When a pool robot's pump stops, the dirt in its filter cartridge must not fall back out of the intake. A one-way flap on the cartridge's floor prevents that. Datum: the centre of the intake slot, on top of the floor, in mm.

- Slot: 14 × 96, in a floor 3.2 thick.
- Fixing: three 3 mm holes in a row along the slot, 12.5 from its centre line and 36 apart. No tools or loose parts.
- Below the floor: the cartridge stands on a rim round the slot, whose outer face is 10.2 from the slot's centre line. Beside the rim, 8.5 is free in height.
- Flow: 8.5 m³/h upward, about 1.8 m/s; the flap must swing well clear.
- Closed: it carries up to 170 mm of water and wet debris when the robot is lifted out.
- Filter cloth stands 15 to each side of the slot's centre line.
- Chlorinated water and sand. Dealers replace it by hand. 50,000 a year.

Silicone stays supple in chlorinated water, and pressing it in a mould gives sheet, hinge and fixings in one piece.

The sheet is 24.8 mm wide, 102 mm long and 1.6 mm thick. It covers the slot with 3 mm to spare at its free edge and at both ends. Lifted out, 170 mm of water press with 1.7 kPa; over the 14 mm slot that bends the sheet with only about 0.1 MPa.

So that it opens easily, a groove thins it to 1 mm along a line 1.5 mm beside the slot. It bends there and not at its fixings. Open, it stands up between the two cloths.

Three nibs hold it. Their necks fill the 3 mm holes, and 4 mm heads snap out below the floor, 0.3 mm clear of the rim there. Each head tapers to 2 mm at its tip, so that it can be pushed through by hand.

The part in CadQuery (millimetres):

```python
"""Intake flap."""

import cadquery as cq

INTAKE_L = 96
CARTRIDGE_WALL = 3.2
FLAP_NIBS, FLAP_NIB_X, FLAP_ROOT_X = (-36, 0, 36), -12.5, -8.5


def turned(corners):
    """A solid of revolution about z from its section (r, z)."""
    return cq.Workplane("XZ").polyline(corners).close().revolve(360, (0, 0), (0, 1))


def make_intake_flap():
    """One-way valve on the cartridge's floor; it bends along a thinned line beside its nibs."""
    nib = CARTRIDGE_WALL + 0.05
    flap = (
        cq.Workplane("XZ", origin=(0, INTAKE_L / 2 + 3, 0))
        .polyline([
            (-14.8, 0), (10, 0), (10, 1.6),
            (FLAP_ROOT_X + 1, 1.6), (FLAP_ROOT_X + 0.4, 1),
            (FLAP_ROOT_X - 0.4, 1), (FLAP_ROOT_X - 1, 1.6),
            (-14.8, 1.6),
        ])
        .close()
        .extrude(INTAKE_L + 6)
    )
    peg = turned([(0, 0), (0, -nib - 2.3), (1, -nib - 2.3), (2, -nib - 0.4), (2, -nib), (1.5, -nib), (1.5, 0)])
    for y in FLAP_NIBS:
        flap = flap.union(peg.translate((FLAP_NIB_X, y, 0)))
    return flap


result = make_intake_flap()
```
